Between a robot arm's lowest actuator and its welded pedestal we want one accurate piece that centres the first on the second. Heights count from the pedestal's upper face.

- Pedestal: a 120 mm bore through a 15 mm plate.
- Actuator: 155 mm drum with a flat rear face, a 117.9 mm spigot 4 mm long, and behind that a 114 mm nose that hangs down through the pedestal.
- Eight M10 bolts pass from actuator to pedestal on a 137 mm circle, at 30° and 60° from the x axis in each quadrant, with 41 kN each.
- Two 8 mm dowels stand 9 mm out of the actuator on the same circle, at 135° and 315°.
- Valve gear beside the drum hangs to 2 mm above the drum's rear face, and needs at least 10 mm of air over the pedestal.
- Torque: up to 1,230 Nm.

Twelve a year.

All the locating faces are round and share one axis, so this is a turned ring with drilled and reamed holes. S235 is enough, as it is only squeezed.

A 10 mm body lifts the valve gear to 12 mm above the pedestal. On top, a 118 mm recess, 5 mm deep, takes the 4 mm spigot without bottoming. Below, a 119.8 mm pilot enters the pedestal by 3 mm. The 116 mm bore passes the nose with 1 mm all round and leaves the pilot a 1.9 mm wall, which only centres.

The outside is 150 mm, inside the drum's edge. Bolt holes are 10.5 mm. The dowels end within the ring, so friction alone passes the torque to the pedestal: 8 × 41 kN × 0.1 × 0.0685 m = 2,200 Nm, against 1,230 Nm.

The part in build123d (millimetres):

```python
"""Base adapter."""

import math
from dataclasses import dataclass
from functools import cache
from build123d import *

FINE_CLEARANCE = {4: 4.3, 6: 6.4, 8: 8.4, 10: 10.5}  # ISO 273, for the actuators' bolts
DRILL_POINT, LEAD_IN = 140, 60  # included angles
SPIGOT_PLAY = 0.1  # off the diameter of a spigot or a pilot
LINK_GAP = 2  # between an actuator's front plate and the link that it turns
SPIGOT_HEIGHT = 4
NOSE, NECK_GAP = 6.5, 0.2  # the front plate's length beyond its bearing, and the gap round the neck of a hub or nut
CAP_GAP = 0.5
DRAIN_UNDER = 4
NUT_NECK = 5
ENCODER_HEIGHT = 8
HOUSING_DOWEL_ANGLE = 135
O_RING_GROOVE = 1.35


@dataclass(frozen=True)
class Actuator:
    torque: int  # N m at 210 bar
    od: float
    face: float  # half the length over the plates
    width: float  # of the stator and its chamber
    stator_od: float
    edge: float  # chamfer of the front plate
    scallop: tuple  # radius, depth
    bolts: int
    bolt_circle: float
    bolt: tuple  # thread, length of a tie bolt, length of a mounting bolt
    shaft: float
    link_circle: float
    link_face: float  # where the link on the shaft ends
    bore: float
    spigot: float
    chamber: float
    barrel: float
    corner: float  # radius between barrier and chamber
    o_ring: tuple  # bore, cord
    pad: float  # height of the valve pad over the axis
    drain: float  # distance of the leak oil's drillings from the pad's middle
    vane: tuple  # width, floor of its pocket, corner chamfer, width of the seals
    pocket_corner: float
    vane_screw: tuple  # thread, length, grip, distance from the middle
    lip: float  # thickness of a shaft seal's lip; a small ring kinks less far, so its shoulder is lower
    web: float  # of a plate, round the barrel
    bearing: tuple  # number, outside diameter, width, width of the cup, grams
    abutment: tuple  # diameter of the cone's shoulder and of the cup's, room for the cage
    nose: float  # diameter of the front plate round its bearing
    nut: tuple  # height, pitch
    key: tuple  # DIN 6885 B: width, height, length, depth in the shaft, depth in the hub
    hub: tuple  # flange diameter, its top, boss diameter, its top
    hub_grip: float  # interference on the shaft
    cap: tuple  # diameter, thickness, middle hole, width of the cable's groove
    cap_screw: tuple  # thread, length, circle, angle
    link_screw: tuple  # thread, length, grip
    dowel: tuple  # diameter, length, how far it stands in the link
    dowel_circle: float
    housing_dowel: tuple  # the same, from the stator through the rear plate into the link that carries it
    front_dowel: tuple  # the same, from the front plate into the stator
    encoder: tuple  # bore, diameter of its rotor, outside diameter
    mount: tuple  # diameter, screw circle, angle

    @property
    def hub_start(self):
        return self.face + LINK_GAP

    @property
    def barrel_end(self):
        return self.width / 2 + self.web + 0.5

    @property
    def bearing_start(self):
        return self.width / 2 + self.web + self.abutment[2]

    @property
    def bearing_end(self):
        return self.bearing_start + self.bearing[2]

    @property
    def cone_face(self):
        return (self.shaft + self.bearing[1]) / 2

    @property
    def neck(self):
        """Of hub and lock nut; the outer seals run on it."""
        return self.bearing[1]

    @property
    def seal_bore(self):
        """Round the neck; the cup passes it freely."""
        return self.neck + 2 * NECK_GAP

    @property
    def hub_back(self):
        return self.bearing_end + NOSE + 1

    @property
    def rotor_top(self):
        return self.hub[3] - CAP_GAP

    @property
    def nut_top(self):
        return self.bearing_end + self.nut[0]

    @property
    def thread_start(self):
        return self.bearing_end + NUT_NECK

    @property
    def lock_level(self):
        return (self.thread_start + self.nut_top) / 2

    @property
    def mount_foot(self):
        return self.nut_top + 3.5

    @property
    def ring_groove(self):
        """Inner and outer diameter."""
        bore, cord = self.o_ring
        return bore + 2 * cord * (1 - O_RING_GROOVE), bore + 2 * cord

    @property
    def encoder_start(self):
        return self.nut_top + 2

    @property
    def deck(self):
        return self.encoder_start + ENCODER_HEIGHT

    @property
    def recess(self):
        """Floor of the room that a link leaves for the end cap."""
        return self.hub[3] + self.cap[1] + 1

    @property
    def cord(self):
        """The rubber cord that presses each seal out of its groove."""
        return self.vane[3] - 0.5

    @property
    def cord_room(self):
        return round(0.82 * self.cord, 1)

    @property
    def bolt_seat(self):
        return self.face - self.bolt[0] - 0.5

    @property
    def displacement(self):
        """cm3 a radian."""
        return self.width * (self.chamber**2 - self.barrel**2) / 8000

    def bolt_places(self, ties):
        """Four short ties hold the unit together; the long bolts between them also mount it."""
        return [place for k, place in enumerate(circle_of(self.bolt_circle, self.bolts)) if (k % (self.bolts // 4) == 0) == ties]

    def dowel_places(self, z, from_rear=False):
        return circle_of(self.bolt_circle, 2, 180 - HOUSING_DOWEL_ANGLE if from_rear else HOUSING_DOWEL_ANGLE, z)

    def drain_place(self, z, from_rear=False):
        return Pos(-self.drain if from_rear else self.drain, self.pad - DRAIN_UNDER, z)


A1000 = Actuator(
    torque=1000, od=155, face=54, width=50, stator_od=159, edge=3, scallop=(12, 2), bolts=12, bolt_circle=137, bolt=(10, 90, 120),
    shaft=60, link_circle=104, link_face=98, bore=24, spigot=118, chamber=116, barrel=70, corner=6.5, o_ring=(120, 2), pad=76.5, drain=7.5,
    vane=(34, 27, 4, 4), pocket_corner=4.5, vane_screw=(6, 20, 10, 10), lip=0.8, web=6, bearing=(32012, 95, 23, 17.5, 590),
    abutment=(67, 87, 4), nose=110, nut=(12, 1.5), key=(12, 8, 22, 5, 3.3), hub=(120, 78, 84, 87), hub_grip=0.08, cap=(74, 7, 18, 5),
    cap_screw=(6, 16, 48, 30), link_screw=(6, 25, 13), dowel=(8, 20, 10), dowel_circle=107, housing_dowel=(8, 50, 9), front_dowel=(8, 24, 11),
    encoder=(28, 33, 46), mount=(114, 105, 0))
ADAPTER_D, ADAPTER_HEIGHT, ADAPTER_PILOT = 150, 10, (120, 3)


def sin(degrees):
    return math.sin(math.radians(degrees))


def cos(degrees):
    return math.cos(math.radians(degrees))


def tan(degrees):
    return math.tan(math.radians(degrees))


def polar(radius, angle, z=0):
    return Vector(radius * cos(angle), radius * sin(angle), z)


def circle_of(d, count, start=0, z=0):
    return [Pos(polar(d / 2, start + 360 / count * k, z)) for k in range(count)]


def chamfered(profile):
    """The points of a closed outline whose corners are (r, z) or (r, z, chamfer)."""
    points = []
    for k, (r, z, *size) in enumerate(profile):
        ways = [(Vector(*profile[j % len(profile)][:2]) - Vector(r, z)).normalized() for j in (k - 1, k + 1)]
        points += [(r + way.X * size[0], z + way.Y * size[0]) for way in ways] if size else [(r, z)]
    return points


def half_section(profile):
    """A sketch to revolve about z."""
    with BuildSketch(Plane.XZ) as sketch:
        Polygon(*chamfered(profile), align=None)
    return sketch.sketch


def drilled(d, depth):
    return (("drill", d, depth),)


def reamed(d, depth):
    return ("drill", round(d - 0.2, 1), depth + 1), ("ream", d, depth)


def hole_point(kind, d):
    return d / 2 / tan({"drill": DRILL_POINT, "lead": LEAD_IN}[kind] / 2) if kind in ("drill", "lead") else 0


@cache
def hole_room(steps):
    with BuildPart() as room:
        for kind, d, depth, *_ in steps:
            rim = [] if kind == "sink" else [(d / 2, -depth)]
            revolve(half_section([(0, 0), (d / 2, 0), *rim, (0, -depth - hole_point(kind, d))]), Axis.Z)
    return room.part


class SteppedHole(BasePartObject):
    """A hole down -z at each location, of steps such as drilled() and reamed() give. The builder keeps a table of them."""

    def __init__(self, builder, steps):
        vars(builder).setdefault("hole_table", []).extend((place, steps) for place in Locations((0, 0, 0)).local_locations)
        super().__init__(hole_room(steps), mode=Mode.SUBTRACT)


def with_holes(builder):
    """The finished piece, with its hole table for the shop."""
    piece = builder.part
    piece.holes = vars(builder).get("hole_table", [])
    return piece


ADAPTER_BORE, ADAPTER_STEP = A1000.mount[0] + 2, ADAPTER_HEIGHT - SPIGOT_HEIGHT - 1
ADAPTER_PROFILE = [(A1000.spigot / 2, ADAPTER_STEP), (ADAPTER_BORE / 2, ADAPTER_STEP), (ADAPTER_BORE / 2, -ADAPTER_PILOT[1], 0.3),
                   ((ADAPTER_PILOT[0] - 2 * SPIGOT_PLAY) / 2, -ADAPTER_PILOT[1], 0.6), ((ADAPTER_PILOT[0] - 2 * SPIGOT_PLAY) / 2, 0),
                   (ADAPTER_D / 2, 0, 0.5), (ADAPTER_D / 2, ADAPTER_HEIGHT, 0.5), (A1000.spigot / 2, ADAPTER_HEIGHT, 0.6)]


@cache
def make_base_adapter():
    """It centres the base actuator on the pedestal."""
    with BuildPart() as adapter:
        revolve(half_section(ADAPTER_PROFILE), Axis.Z)
        with Locations((0, 0, ADAPTER_HEIGHT)), Locations(*A1000.bolt_places(ties=False)):
            SteppedHole(adapter, drilled(FINE_CLEARANCE[A1000.bolt[0]], ADAPTER_HEIGHT + 1))
        with Locations(*A1000.dowel_places(ADAPTER_HEIGHT)):
            SteppedHole(adapter, reamed(A1000.housing_dowel[0], ADAPTER_HEIGHT + 1))
    return with_holes(adapter)


result = make_base_adapter()
```
